When a mill's lid shuts, something on it must press the safety switch beside the chamber. That is this part. The lid is a stainless disc, Ø200 and 11 thick. The switch's plunger is Ø7 and upright, 111 from the lid's axis. With the lid shut, the plunger's top must be held 2 above the level of the lid's underside. There it is pressed by 2.2; it switches at 1.5 and has 3 mm to spare. Welding and the switch's own tolerance can shift this height by a millimetre, so it must be settable on the finished machine and then stay put. The plunger pushes back with 8 N. The lid is wiped and knocked about daily. 1,500 a year.

The height has to be set after welding, so the part is a small bracket for an M6 set screw, whose end presses the plunger.

It is a flat 304 plate, welded to the lid's edge. The inner end is cut to the lid's radius of 100, so it fits closely and stands square to the edge. It could still slide round the edge or up and down it, so a jig holds it for welding: over the plunger, with its underside 3.5 above the lid's. It stands out 17 and is 22 wide, with corners of radius 3 so that a cloth does not catch.

The screw's hole is 11 from the lid's edge, right over the plunger, and leaves 3 mm of metal beyond the thread. Bending hardly matters: 8 N × 11 mm / (22 × 6.35² / 6) = 0.6 MPa. The thickness of 6.35 is there for the thread, which gets six full turns. A nylon patch on the screw keeps its setting.

The plate is laser cut. The hole is drilled and tapped once the plate is on the lid, so that welding cannot distort the thread.

CAD program (build123d, mm):

```python
"""Striker. Its set screw presses the lid switch's plunger.

x runs outward from the lid's edge; z = 0 is the plate's underside, 3.5 above the lid's.
"""

from build123d import *

RIM_D = 200
SWITCH_AT = 97
PLUNGER_OUT = 14
STRIKER_L = 17
STRIKER_W = 22
STRIKER_T = 6.35
STRIKER_R = 3
SET_SCREW_D = 6
SET_SCREW_OUT = SWITCH_AT + PLUNGER_OUT - RIM_D / 2

with BuildPart() as striker:
    with BuildSketch():
        RectangleRounded(2 * STRIKER_L, STRIKER_W, STRIKER_R)
        with Locations((-RIM_D / 2, 0)):
            Circle(RIM_D / 2, mode=Mode.SUBTRACT)
    extrude(amount=STRIKER_T)
    with Locations((SET_SCREW_OUT, 0)):
        Hole(SET_SCREW_D / 2)  # M6

result = striker.part
```
